- Job: close the top of a turning post and hold the pin on which the post turns.
- Below: a box section of 120 x 100 mm with 10 mm walls and 8 mm outside corners. Its end face is the datum, z = 0.
- Pin: 25 mm, upright in the middle of the section. It must turn with the post, because an angle sensor reads its upper end. It must also come out for service.
- Above: the flange of a fixed bush, at z = 20.3.
- Load: 3.5 kN sideways on the pin at z = 26, from any direction.
- Pin and the post's lower pivot, 780 mm below, must be in line.
- Environment: sea water. Quantity: 10 a year.

Room above the tube is 20.3 mm, and I use 20 of it, because the pin stands out like a short lever and needs depth. The load acts 16 mm from the plate's middle: 3,500 / (25 x 20) = 7 MPa, plus 6 x 3,500 x 16 / (25 x 20²) = 34 MPa at the edge of the hole. Aluminium 6061-T6 is ample and can be welded to an aluminium tube.

The outline follows the tube, 120 x 100 mm with 8 mm corners, and is laser-cut. The 25 mm hole is reamed only after welding, in a jig that centres on the lower pivot; reamed before, it would move with the weld.

A 6.6 mm hole runs from the back edge to the pin at mid-thickness. An M6 screw through it keys the pin against turning and lifting, and lets it out again.

The model, in build123d:

```python
"""Head plate."""

import math
from collections import namedtuple
from build123d import *

WIDTH = 100
CORNER = 8
LEAD_IN = 0.5
Bush = namedtuple("Bush", "bore d length flange_d flange_t")  # ISO 3547, flanged and lined with PTFE: they run in sea water without grease
PIVOT_BUSH = Bush(25, 28, 11.5, 35, 1.5)
PIN_D = PIVOT_BUSH.bore
POST_X = 120
END_PLATE_T = 20
X, Y, Z = Vector(1, 0, 0), Vector(0, 1, 0), Vector(0, 0, 1)
CLEARANCE = {3: 3.4, 4: 4.5, 5: 5.5, 6: 6.6, 8: 9, 10: 11, 12: 13.5, 16: 17.5}
Lobe = namedtuple("Lobe", "x y r")
Bore = namedtuple("Bore", "kind at way d depth sink pitch thread", defaults=(0, 0, 0))


def polar(r, angle, about=(0, 0)):
    return about[0] + r * math.cos(math.radians(angle)), about[1] + r * math.sin(math.radians(angle))


def square(half_x, half_y=None):
    return [(i * half_x, k * (half_y or half_x)) for i, k in ((1, 1), (-1, 1), (-1, -1), (1, -1))]


def outline(*corners):
    """A face through corners (x, y), rounded corners (x, y, r), and lobes, which it wraps like a belt."""
    if sum(a[0] * b[1] - a[1] * b[0] for a, b in zip(corners, corners[1:] + corners[:1])) < 0:
        corners = corners[::-1]
    centres = [Vector(c[0], c[1]) for c in corners]
    radii = [c.r if isinstance(c, Lobe) else 0 for c in corners]
    sides = []
    for k in range(len(corners)):
        n = (k + 1) % len(corners)
        run = centres[n] - centres[k]
        out = Vector(polar(1, math.degrees(math.atan2(run.Y, run.X) - math.acos((radii[k] - radii[n]) / run.length))))
        sides.append([centres[k] + out * radii[k], centres[n] + out * radii[n], Z.cross(out)])
    arcs = []
    for corner, before, after in zip(corners, sides[-1:] + sides, sides):
        if len(corner) == 3:
            if not isinstance(corner, Lobe):
                back = corner[2] * math.tan(math.radians(before[2].get_angle(after[2])) / 2)
                before[1], after[0] = before[1] - before[2] * back, after[0] + after[2] * back
            arcs.append(Edge.make_tangent_arc(before[1], before[2], after[0]))
    return Face(Wire(arcs + [Edge.make_line(a, b) for a, b, _ in sides if (b - a).length > 1e-6]))


def oblong(w, h, r=0, at=(0, 0)):
    return outline(*[(at[0] + x, at[1] + y, r)[:3 if r else 2] for x, y in square(w / 2, h / 2)])


def prism(sketch, axis, start, end, mode=Mode.ADD):
    """Extrudes along an axis. The sketch lies in (y, z) for X, (x, z) for Y, and (x, y) for Z."""
    plane = {"X": Plane.YZ, "Y": Plane.XZ, "Z": Plane.XY}[axis]
    way = {"X": X, "Y": Y, "Z": Z}[axis]
    extrude(Pos(way * min(start, end)) * (plane * sketch), amount=abs(end - start), dir=way, mode=mode)


def drilled(at, way, d, depth, sink=0):
    return Bore("drill", Vector(at), way, d, depth, sink)


def reamed(at, way, d, depth):
    return Bore("ream", Vector(at), way, d, depth, d + 2 * LEAD_IN)


def core(bore):
    return round(bore.d - bore.pitch + 0.01, 1)


def drill(bores):
    tools = []
    for b in bores:
        r, sunk = b.d / 2, max(b.sink - b.d, 0) / 2
        points = [(0, r + sunk), (sunk, r)] if sunk else [(0, r)]
        points += [(b.thread, r), (b.thread, core(b) / 2), (b.depth, core(b) / 2)] if 0 < b.thread < b.depth else [(b.depth, r)]
        tool = Solid.revolve(outline((0, 0), *points, (b.depth, 0)), 360, Axis.X)
        tools.append(tool.moved(Plane(origin=b.at, z_dir=b.way).location * Rot(0, -90, 0)))
    add(tools, mode=Mode.SUBTRACT)


POST_BACK = -POST_X / 2
HEAD_PLATE_HOLES = [reamed((0, 0, END_PLATE_T), -Z, PIN_D, END_PLATE_T), drilled((POST_BACK, 0, END_PLATE_T / 2), X, CLEARANCE[6], (POST_X - PIN_D) / 2 + 2)]
sketch = oblong(POST_X, WIDTH, CORNER)
thickness = END_PLATE_T
bores = HEAD_PLATE_HOLES

with BuildPart() as part:
    prism(sketch, "Z", 0, thickness)
    drill(bores) if bores else None

result = part.part
```
